A folding toy quadcopter needs 400,000 of these a year: the swinging arm that holds one motor and rotor. Datum: rotor axis, x outward, z from the floor, in mm.

- Hinge at x −34.5: post 4 thick, in a slot from z 31 to 38.8.
- A spring tooth, z 35.9 to 38.65, enters the root by 0.8. It bears at −135° from the outward line when open and at +90° when folded. Half the arms fold the other way, mirrored.
- Motor 8.5 × 20 at x −11.0, z 31.4 to 51.4, shaft down, needing air. Gear centres must hold.
- Rotor shaft 1.46 thick in bushes 3 across and 2 long. The gear's hub ends at z 33.55; the propeller starts at z 62.4.
- A gear cover, radius 11.5, closes it from below at z 31.15, clipped beside the leg at ±50°. A 1.7 × 5 tapping screw holds it under the beam at x −24.5, with its head on 0.7 of cover at z 32.55.
- A blade guard snaps on at ±130°.
- Two 0.7 mm leads run to the hinge.
- Lift 0.46 N, rotor torque 5.2 mN·m.

One moulding should hold motor, shaft and hinge, since every joint between them would disturb the gear centres. It is ABS with 0.95 mm walls, injection moulded.

The root carries notches for both folding directions. One tool therefore makes all four arms.

A 23 mm drum covers the gear, and a tower that starts inside it and rises to z 62 holds the bushes. They sit at the tower's two ends, 26.2 mm apart between centres, so the shaft has little room to tilt. Their seats are 0.04 mm under size for a press fit.

Three crush ribs grip the motor and leave air gaps round it. The outer rib stands on the tower, which ties the motor's position directly to the rotor shaft.

The beam is an open channel, 11 mm wide and 7.5 mm high, that hides the leads. The clip and guard windows open upward past the narrower crown, so the cavity forms them without slides. Their edges lean 3.5° where the tool halves shut.

The model, in build123d:

```python
"""Arm."""

import math
from build123d import *

LIMB_WALL = 0.95
PP_WALL = 0.7  # the gear cover's wall
RIB = 1.1
DRAFT = 1.0
FINE_DRAFT = 0.6  # ribs and long bores
SHUT_OFF = 3.5  # lean of the edges along which cavity and core shut on each other
CORNER_R = 0.45  # inside corners: half the wall
PRESS = 0.08
SCREW_HEAD_H = 1.4
PILOT_D = 1.3
BOSS_D = 3.5
ARM_ANGLE = 45
ARM_LENGTH, FOLD = 34.5, 135
PIN_D = 4
DETENT_DEPTH = 0.8
DETENT_R = 0.25
DETENT_FLANKS = (50, 25)  # steep against folding, gentle for opening
ARM_HALF, ARM_Z, BAND_Z = 5.5, (31.15, 38.65), 35.8
DRUM_STEP_Z = 40
DRUM_Z = 49.5
TOWER_Z = 62
SLEEVE_Z = 53.5
DRUM_R, CROWN_R, TOWER_D = 11.5, 10.4, 6.2
DRUM_ARCHES = [(0, 5.4), (93, 4.3), (-93, 4.3)]  # angle, half width; under the guard's collar
LEDGE_Z = 36.4
CLIP_ANGLES = (50, -50)
CLIP_HALF = 1.9
GATE_FLAT_X = 10.95  # a flat on the drum's ledge keeps the gate's vestige off the guard
LUG_X, LUG_Y, LUG_Z = (-12.6, -9.7), 7.9, 41.1
SLEEVE_X, SLEEVE_R, SLEEVE_DRAFT = -13.6, 6.4, 2
VENT_R, VENT_ANGLES, WEB_ANGLES = 7, (0, 54, -54, 108, -108), (81, -81)
MODULE = 0.3
PINION_TEETH = 13
WHEEL_TEETH = 60
MOTOR_X = -MODULE * (PINION_TEETH + WHEEL_TEETH) / 2 - 0.05  # opened for the mouldings' tolerance
MOTOR_D = 8.5
MOTOR_LENGTH = 20
MOTOR_Z = 31.4
MOTOR_RIBS, WIRE_WAY_X = (0, 120, 240), -16.9
BUSH_D = 3
BUSH_LENGTH = 2
BUSH_PRESS = 0.04
BUSH_Z = (34, TOWER_Z + 0.2 - BUSH_LENGTH)
BASE_SCREW_X = -24.5
BEAD_ANGLES = (130, -130)
BEAD_HALF = 1.5
CUT, KEEP = Mode.SUBTRACT, Mode.INTERSECT


def slope(angle):
    return math.tan(math.radians(angle))


def polar(radius, angle):
    return radius * math.cos(math.radians(angle)), radius * math.sin(math.radians(angle))


def outline(corners):
    """A sketch through corners (x, y, radius), anticlockwise, to be drawn at any inset and height."""
    def wire(inset=0.0, z=0.0):
        points, runs = [Vector(c[0], c[1], z) for c in corners], []
        for k, point in enumerate(points):
            a, b = (point - points[k - 1]).normalized(), (points[(k + 1) % len(points)] - point).normalized()
            turn = math.atan2(a.cross(b).Z, a.dot(b))
            inward = Vector(-a.Y - b.Y, a.X + b.X).normalized()
            point += inward * (inset / math.cos(turn / 2))
            if len(corners[k]) < 3:
                runs.append([point])
                continue
            radius = max(corners[k][2] - inset * math.copysign(1, turn), 0.2)
            reach = radius * math.tan(abs(turn) / 2)
            runs.append([point - a * reach, point + inward * math.copysign(radius / math.cos(turn / 2) - radius, turn), point + b * reach])
        edges = []
        for run, following in zip(runs, runs[1:] + runs[:1]):
            edges += [Edge.make_three_point_arc(*run)] if len(run) > 1 else []
            edges.append(Edge.make_line(run[-1], following[0]))
        return Wire(edges)
    return wire


def plan(half):
    """The same, mirrored about the x axis."""
    return outline([(x, -y, *r) for x, y, *r in half] + [c for c in half[::-1] if c[1]])


def oblong(x0, x1, y0, y1, radius=None):
    (x0, x1), (y0, y1) = sorted((x0, x1)), sorted((y0, y1))
    return outline([(x, y, radius) if radius else (x, y) for x, y in ((x0, y0), (x1, y0), (x1, y1), (x0, y1))])


def lobe(first, second):
    """A sketch round two circles (x, y, radius)."""
    def wire(inset=0.0, z=0.0):
        heading = math.degrees(math.atan2(second[1] - first[1], second[0] - first[0]))
        spread = math.degrees(math.acos((first[2] - second[2]) / math.dist(first[:2], second[:2])))
        on = lambda c, angle: Vector(c[0], c[1], z) + Vector(*polar(c[2] - inset, heading + angle))
        return Wire([Edge.make_three_point_arc(on(first, spread), on(first, 180), on(first, -spread)), Edge.make_line(on(first, -spread), on(second, -spread)),
                     Edge.make_three_point_arc(on(second, -spread), on(second, 0), on(second, spread)), Edge.make_line(on(second, spread), on(first, spread))])
    return wire


def tiers(*wires, mode=Mode.ADD):
    """A straight-sided loft through outlines."""
    add(Solid.make_loft(wires, ruled=True), mode=mode)


def pad(sketch, z0, z1, inset=0.0, draft=DRAFT, mode=Mode.ADD, edge=0.0):
    """A drafted extrusion that is widest at z0, with its far edge chamfered."""
    lean, way = abs(z1 - z0) * slope(draft), math.copysign(1, z1 - z0)
    ends = [sketch(inset + lean, z1 - way * edge), sketch(inset + lean + edge, z1)] if edge else [sketch(inset + lean, z1)]
    tiers(sketch(inset, z0), *ends, mode=mode)


def block(x0, x1, y0, y1, z0, z1, draft=0.0, mode=Mode.ADD):
    pad(oblong(x0, x1, y0, y1), z0, z1, draft=draft, mode=mode)


def turned(profile, mode=Mode.ADD, arc=360, start=0):
    """A profile (radius, z) revolved about z."""
    add(Solid.revolve(Face(Wire.make_polygon([(*polar(r, start), z) for r, z in profile])), arc, Axis.Z), mode=mode)


def boss(d, z0, z1, draft=DRAFT, mode=Mode.ADD):
    """A round boss that is d across at z0 and narrows toward z1."""
    turned([(0, z0), (d / 2, z0), (d / 2 - abs(z1 - z0) * slope(draft), z1), (0, z1)], mode)


def bore(d, z0, z1, draft=0.0, lead=0.0):
    """A hole from its mouth at z0, with a lead-in."""
    mouth = [(d / 2 + lead, z0), (d / 2, z0 + math.copysign(lead, z1 - z0))] if lead else [(d / 2, z0)]
    turned([(0, z0), *mouth, (d / 2 - abs(z1 - z0) * slope(draft), z1), (0, z1)], CUT)


def screw_boss(face, root, depth, draft=DRAFT):
    """A boss from the wall at root to its face, cored for a tapping screw."""
    boss(BOSS_D + 2 * abs(face - root) * slope(draft), root, face, draft)
    bore(PILOT_D + 0.05, face, face + math.copysign(depth, root - face), FINE_DRAFT + 0.1, 0.25)


def inside_corners(part, where, longer=4):
    """The sharp inside corners of a part whose middles lie where the test says."""
    normals = {edge: [] for edge in part.edges() if edge.length > longer and where(edge @ 0.5)}
    for face in part.faces():
        for edge in face.edges():
            if edge in normals:
                normals[edge].append(face.normal_at(edge @ 0.5))
    return [edge for edge, n in normals.items() if n[0].get_angle(n[-1]) > 50 and part.is_inside(edge @ 0.5 + (n[0] - n[-1]) * 0.02)]


def corners_at(part, *levels):
    return inside_corners(part, lambda p: any(abs(p.Z - z) < 0.02 for z in levels))


def strip(profile, half, z0, z1, draft=FINE_DRAFT):
    """The part of a turned ring (radius, z) that lies about +x, widest at z0."""
    with BuildPart() as part:
        turned(profile)
        block(5, 20, -half, half, z0, z1, draft, KEEP)
    return part.part


def turns(angles, x=0.0, y=0.0):
    return Locations(*[Location((x, y, 0), angle) for angle in angles])


FINGER_Y = -ARM_HALF - 0.3
DETENT_TIP = -ARM_HALF + 0.1 + DETENT_DEPTH
DETENT_HALF = 1.8


def detent(preload=0.0):
    """The notch in the arm's barrel; the finger's tooth has the same form, and is moulded further in by its preload."""
    steep, gentle = (math.radians(flank) for flank in DETENT_FLANKS)
    rise = DETENT_R * (math.cos((steep - gentle) / 2) / math.cos((steep + gentle) / 2) - 1)
    apex, foot = DETENT_TIP + preload + rise, FINGER_Y - 0.1
    return outline([(-(apex - foot) / math.tan(steep), foot), (DETENT_HALF, foot), (DETENT_HALF, apex - DETENT_HALF * math.tan(gentle)), (0, apex, DETENT_R)])


def notches(mode):
    """A notch for each end of the fold, in either hand."""
    with BuildPart() as cutters:
        with turns((-ARM_ANGLE, -ARM_ANGLE - FOLD), -ARM_LENGTH):
            pad(detent(), BAND_Z - 0.1, ARM_Z[1] + 1, draft=0)
        mirror(about=Plane.XZ)
    add(cutters.part, mode=mode)


SLEEVE = lobe((SLEEVE_X, 0, SLEEVE_R), (MOTOR_X, 0, SLEEVE_R))
GEAR_Z = ARM_Z[0]  # the gears lie below the arm, in the gear cover
BEAM = lobe((-ARM_LENGTH, 0, ARM_HALF), (SLEEVE_X, 0, ARM_HALF))
MOTOR_TOP = MOTOR_Z + MOTOR_LENGTH
BASE_SCREW_Z = ARM_Z[0] + SCREW_HEAD_H


def drum(inset):
    """The gear drum's profile: a skirt under the guard's collar, and the crown."""
    step, top = DRUM_STEP_Z - inset, DRUM_Z - inset
    edge = [(CROWN_R - inset - 0.1, top)] if inset else [(CROWN_R - 0.1, top - 0.4), (CROWN_R - 0.5, top)]
    return [(0, GEAR_Z - inset), (DRUM_R - inset, GEAR_Z - inset), (DRUM_R - inset - 0.1, step), (CROWN_R - inset, step), *edge, (0, top)]


def drum_windows(mode=CUT):
    """Windows for the gear cover's clips and the guard's beads, open upward past the crown."""
    ring = [(CROWN_R + 0.04, LEDGE_Z), (DRUM_R + 1, LEDGE_Z), (DRUM_R + 1, DRUM_STEP_Z + 0.3), (CROWN_R, DRUM_STEP_Z + 0.3), (CROWN_R, DRUM_STEP_Z)]
    for angles, half in ((CLIP_ANGLES, CLIP_HALF), (BEAD_ANGLES, BEAD_HALF)):
        window = strip(ring, half + 0.2, LEDGE_Z, DRUM_STEP_Z + 1, -SHUT_OFF)
        with turns(angles):
            add(window, mode=mode)


def drum_arches(grow=0.0, mode=CUT):
    for angle, half in DRUM_ARCHES:
        with turns([angle]):
            block(CROWN_R - 2, DRUM_R + 1, -half - grow, half + grow, GEAR_Z - 1, DRUM_STEP_Z - LIMB_WALL + grow, SHUT_OFF, mode)


lower_seat, upper_seat = BUSH_Z
grip, roof_z = (MOTOR_D - PRESS) / 2, SLEEVE_Z - LIMB_WALL
with BuildPart() as room:
    turned(drum(LIMB_WALL))
    fillet(room.faces().sort_by(Axis.Z)[-1].edges(), CORNER_R)
    pad(SLEEVE, GEAR_Z - 1, roof_z, LIMB_WALL - 0.03, SLEEVE_DRAFT)
    fillet(room.faces().sort_by(Axis.Z)[-1].edges(), CORNER_R)
    boss(BUSH_D + 2 * LIMB_WALL + 0.2, DRUM_Z, lower_seat, FINE_DRAFT, CUT)
    with turns(WEB_ANGLES):  # webs steady the tower
        tiers(oblong(0, CROWN_R, -0.53, 0.53)(0, DRUM_Z), oblong(0, BUSH_D / 2, -0.46, 0.46)(0, DRUM_STEP_Z + 2.5), mode=CUT)
    # three crush ribs grip and stop the can, and leave cooling gaps; the outer one stands on the tower, so that the gears keep their centres
    for angle in MOTOR_RIBS:
        with turns([angle], MOTOR_X):
            reach = 7 if angle else -MOTOR_X
            crest = lambda r, land: plan([(r, land), (r + 0.4, land + 0.43), (reach, land + 0.43)])
            tiers(crest(grip + 0.5, 0.08)(0, lower_seat), crest(grip, 0.1)(0, lower_seat + 1), crest(grip, 0.32)(0, MOTOR_TOP), mode=CUT)
            block(grip - 0.8, 7, -0.85, 0.85, SLEEVE_Z, MOTOR_TOP, DRAFT, CUT)
with BuildPart() as channel:
    pad(BEAM, GEAR_Z - 1, ARM_Z[1] - LIMB_WALL, LIMB_WALL - 0.02, DRAFT)
    block(-ARM_LENGTH - 8, -ARM_LENGTH + 2.2, -8, 8, DRUM_STEP_Z, BAND_Z, DRAFT, CUT)
    block(SLEEVE_X - 1, 0, -8, 8, GEAR_Z - 2, DRUM_STEP_Z, mode=CUT)
    with Locations((-ARM_LENGTH, 0)):
        boss(PIN_D + 2.2, ARM_Z[1], ARM_Z[0], FINE_DRAFT, CUT)
with BuildPart() as arm:
    pad(SLEEVE, GEAR_Z, SLEEVE_Z, draft=SLEEVE_DRAFT, edge=0.6)
    pad(BEAM, *ARM_Z, edge=0.3)
    fillet(corners_at(arm.part, ARM_Z[1]), CORNER_R)
    pad(SLEEVE, *ARM_Z, draft=FINE_DRAFT)  # the sleeve steps in at the arm's top
    turned(drum(0))
    boss(TOWER_D, DRUM_Z - 0.5, TOWER_Z)
    block(LUG_X[0], -7.5, -SLEEVE_R, SLEEVE_R, LUG_Z + RIB, GEAR_Z, FINE_DRAFT)
    block(*LUG_X, -LUG_Y, LUG_Y, LUG_Z, LUG_Z + RIB)  # lugs over the ends of the guard's collar
    drum_arches()
    block(GATE_FLAT_X, DRUM_R + 1, -DRUM_ARCHES[0][1], DRUM_ARCHES[0][1], GEAR_Z, DRUM_Z, mode=CUT)
    drum_windows()
    add(room.part, mode=CUT)
    add(channel.part, mode=CUT)
    pad(lobe((WIRE_WAY_X + 0.9, -1, 1.1), (WIRE_WAY_X + 0.9, 1, 1.1)), SLEEVE_Z + 1, SLEEVE_Z - 1.5, draft=0, mode=CUT)
    with turns(VENT_ANGLES):
        pad(outline([(VENT_R - 3, 0, 1.2), (VENT_R + 2, -3, 1.2), (VENT_R + 2, 3, 1.2)]), DRUM_Z + 1, DRUM_Z - 2, -0.03, mode=CUT)
    # seats for the two bushes, which the wheel and the shaft's head keep in
    bore(BUSH_D - 0.35, lower_seat, upper_seat + 1, FINE_DRAFT)
    bore(BUSH_D - BUSH_PRESS, lower_seat, lower_seat + BUSH_LENGTH, lead=0.2)
    bore(BUSH_D - BUSH_PRESS, TOWER_Z, upper_seat, lead=0.2)
    with Locations((BASE_SCREW_X, 0)):
        screw_boss(BASE_SCREW_Z + PP_WALL, ARM_Z[1] - 0.4, 4.6)
    # the barrel: its bore, the way out for the leads, and the notches
    with Locations((-ARM_LENGTH, 0)):
        bore(PIN_D + 0.2, ARM_Z[1], ARM_Z[0], FINE_DRAFT, 0.3)
    with BuildPart(mode=CUT):
        block(-ARM_LENGTH - 8, -ARM_LENGTH - 1.5, -8, 8, ARM_Z[0] - 1, BAND_Z, SHUT_OFF)
        with Locations((-ARM_LENGTH, 0)):
            boss(PIN_D + 3, BAND_Z + 1, ARM_Z[0] - 2, mode=CUT)
    notches(CUT)
    for level in (BAND_Z, ARM_Z[1] - LIMB_WALL, DRUM_STEP_Z, DRUM_Z):
        fillet(corners_at(arm.part, level), CORNER_R)
    fillet(inside_corners(arm.part, lambda p: p.X > MOTOR_X and LUG_Z < p.Z < DRUM_Z - 2), CORNER_R)  # the upright corners at tower and sleeve

result = arm.part
```
